A 3 kg robot vacuum rests its nose on one swivelling wheel, and I need the piece that carries that wheel. Heights are from the floor. It turns in a round well 39 mm across, whose flat roof at 31 mm takes the thrust; the robot's underside is at 12 mm. A 4 mm steel stem on the swivel axis is knurled from 25 to 30 mm up, has a 7 mm head whose upper face is at 24.5 mm, and turns in the roof. The wheel is 22 mm across and 13 mm wide, on a 2.5 × 20 mm steel pin. How far it trails the axis is your choice.

The steady load is about 4 N. The robot also runs into 12 mm door sills at 0.3 m/s, and this piece meets them first and has to ride up. Expect grit and hair. 100,000 a year.

Running into sills calls for a tough plastic, so it is PA6. It is moulded with two side pins that form the axle holes.

The body is a shallow cap 36 mm across, which leaves 1.5 mm round it in the well. A 9 mm boss on top rubs on the roof and keeps the rest clear. Its bore, 3.94 mm and 6.5 mm long with the cap, grips the stem's knurl.

Two legs about 3 mm thick hold the wheel with some 0.4 mm at each side. The axle trails by 5 mm, so the wheel's rear reaches 16 mm from the axis and stays inside the cap's circle. The holes are 2.43 mm, a press fit for the pin.

The legs' front edges slope from 16 mm above the floor down to 5.5 mm, at about 44 degrees. A 12 mm sill meets that slope, not a square face, and lifts the nose.

The part in FreeCAD (millimetres):

```python
"""Caster fork."""

import math
import FreeCAD as App
import Part
from FreeCAD import Vector

SIDES = (1, -1)  # left, right
DRAFT = 0.5
STOUT = 2.5  # thickness of the cap
CASTER_TRAIL = 5
CASTER_D = 22
CASTER_W = 13
CASTER_PIN, CASTER_RIM_Z, CASTER_SKID_Z = (2.5, 20), 16, 5.5
CASTER_ROOF_Z = 31
STEM_D = 4


def tan(degrees):
    return math.tan(math.radians(degrees))


def outline(*corners):
    """A polygon; a corner's third number is its radius."""
    points = [Vector(c[0], c[1], 0) for c in corners]
    ends, arcs = [], []
    for i, c in enumerate(corners):
        p = points[i]
        if len(c) > 2 and c[2]:
            a = (points[i - 1] - p).normalize()
            b = (points[(i + 1) % len(points)] - p).normalize()
            half = a.getAngle(b) / 2
            reach = c[2] / math.tan(half)
            middle = p + (a + b).normalize() * (c[2] / math.sin(half) - c[2])
            start, end = p + a * reach, p + b * reach
            arcs.append(Part.Arc(start, middle, end).toShape())
            ends.append((start, end))
        else:
            arcs.append(None)
            ends.append((p, p))
    edges = []
    for i, arc in enumerate(arcs):
        if arc:
            edges.append(arc)
        edges.append(Part.LineSegment(ends[i][1], ends[(i + 1) % len(ends)][0]).toShape())
    return Part.Face(Part.Wire(edges))


def across(face, x0, x1):
    """A side view (y, z) drawn along x."""
    face = face.rotated(Vector(0, 0, 0), Vector(1, 1, 1), 120)
    return face.translated(Vector(x0, 0, 0)).extrude(Vector(x1 - x0, 0, 0))


def turned(*corners):
    """A half section (radius, z) turned about an upright axis."""
    face = outline(*corners).rotated(Vector(0, 0, 0), Vector(1, 0, 0), 90)
    return face.revolve(Vector(0, 0, 0), Vector(0, 0, 1), 360)


def bore(d, mouth, floor):
    """A straight hole for a pin or shaft, running upward, with a lead-in."""
    return turned((0, mouth), (d / 2 + 0.3, mouth), (d / 2, mouth + 0.3), (d / 2, floor), (0, floor))


top, axle, leg = CASTER_ROOF_Z - 4, CASTER_D / 2, CASTER_W / 2 + 0.4

cap = turned((0, top), (17.6, top, 2.5), (18, CASTER_RIM_Z), (16.6, CASTER_RIM_Z), (16.2, top - STOUT, 1), (0, top - STOUT))

side = outline((-15.5, CASTER_RIM_Z), (-4.5, CASTER_SKID_Z, 3), (CASTER_TRAIL + 4, CASTER_SKID_Z + 1, 3), (CASTER_TRAIL + 6, top - 1), (-16, top - 1))  # its ramp lifts the nose over a threshold
taper = (top - 1) * tan(DRAFT)
profile = across(side, -12, 12).common(Part.makeCone(17.2 - taper, 17.2, top - 1))

legs = []
for s in SIDES:
    x, half = s * (leg + 1.4), 3.1 / 2
    section = Part.Face(Part.makePolygon([
        Vector(x - half + taper, -20, 0),
        Vector(x + half - taper, -20, 0),
        Vector(x + half, -20, top - 1),
        Vector(x - half, -20, top - 1),
        Vector(x - half + taper, -20, 0),
    ]))
    legs.append(section.extrude(Vector(0, 40, 0)).common(profile))

boss_r, boss_h = (STEM_D + 5) / 2, CASTER_ROOF_Z - top
boss = Part.makeCone(boss_r, boss_r - boss_h * tan(DRAFT), boss_h, Vector(0, 0, top))

fork = cap.multiFuse(legs + [boss]).removeSplitter()
fork = fork.cut(bore(STEM_D - 0.06, top - STOUT, CASTER_ROOF_Z))
fork = fork.cut(Part.makeCylinder((CASTER_PIN[0] - 0.07) / 2, 24, Vector(-12, CASTER_TRAIL, axle), Vector(1, 0, 0)))

result = fork.removeSplitter()
Part.show(result)
```
